Where each finger's metal gear housing leaves the palm of an artificial hand, splashes could run in past it to the electronics. Something must close the gap all round.

- The housing's cross-section here is 10.4 mm wide. From the finger's pivot height it reaches 0.2 mm up and 14.45 mm down. Both lower corners are cut off at 45° by 2.6 mm.
- Two plastic covers close round it from above and below. Their seat lies 1.05 mm outside the housing on every side. In the finger's direction it is 1.5 mm long, but from 4.2 to 3.3 mm below the pivot height it shortens to 1.3 mm, and stays so above, where the finger's slot lies in front of it. Toward the inside of the palm it is open.
- The covers are thin and are held by four M2 screws, so they can't press hard.
- Opened for repairs, the joint must seal again.
- Nothing moves here. Splashes only, no immersion.
- Yearly need: 480.

Thin covers can't compress solid rubber evenly, so I choose closed-cell EPDM foam. It yields under light pressure, and its cells don't soak up water.

The piece is a flat ring, cut from 1.5 mm sheet. Its hole follows the housing exactly, including the two 45° corners, and the ring is 1.5 mm wide all round. Closing the covers squeezes that width to 1.05 mm: 0.45 / 1.5 = 30%. The sheet's thickness lies along the finger. The covers grip 1.3 mm of it, and the other 0.2 mm stands out behind them, on the seat's open side, where the foam can spread.

The outer corners are rounded. The ring is glued to the housing, so it stays in place when the covers come off. A flat outline needs no mould, and the laser cuts it straight from the drawing.

The model, in build123d:

```python
"""Knuckle gasket."""

from build123d import *

MODULE = 0.5
TEETH = 25
WORM_PITCH_D = 6
PITCH_R, WHEEL_R, WHEEL_ROOT_R = (MODULE * (TEETH + more) / 2 for more in (0, 2, -2.5))
CENTRES = PITCH_R + WORM_PITCH_D / 2
HOUSING_W = 10.4
BARREL_BOTTOM = -CENTRES - HOUSING_W / 2
BARREL_CHAMFER = 2.6
TAIL_TOP = 0.2
GASKET_T = 1.5


def outline(points, radius=0):
    """A polygon face, its corners rounded by radius; a point's third number is its own radius."""
    with BuildSketch(mode=Mode.PRIVATE) as sketch:
        area = sum(a[0] * b[1] - a[1] * b[0] for a, b in zip(points, [*points[1:], points[0]]))
        Polygon(*[p[:2] for p in points[::1 if area > 0 else -1]], align=None)
        for p in points:
            if r := p[2] if len(p) > 2 else radius:
                fillet(sketch.vertices().sort_by_distance((p[0], p[1], 0))[0], r)
    return sketch.sketch.face()


def housing_section(grow=0):
    """The knuckle housing's outline where it passes the covers."""
    side, top, bottom, corner = HOUSING_W / 2 + grow, TAIL_TOP + grow, BARREL_BOTTOM - grow, BARREL_CHAMFER + grow * (2 - 2 ** 0.5)
    half = [(side - corner, bottom), (side, bottom + corner), (side, top)]
    return outline(half + [(-x, z) for x, z in half[::-1]], grow)


with BuildPart() as gasket:
    with BuildSketch():
        add(housing_section(GASKET_T))
        add(housing_section(), mode=Mode.SUBTRACT)
    extrude(amount=GASKET_T)

result = gasket.part
```
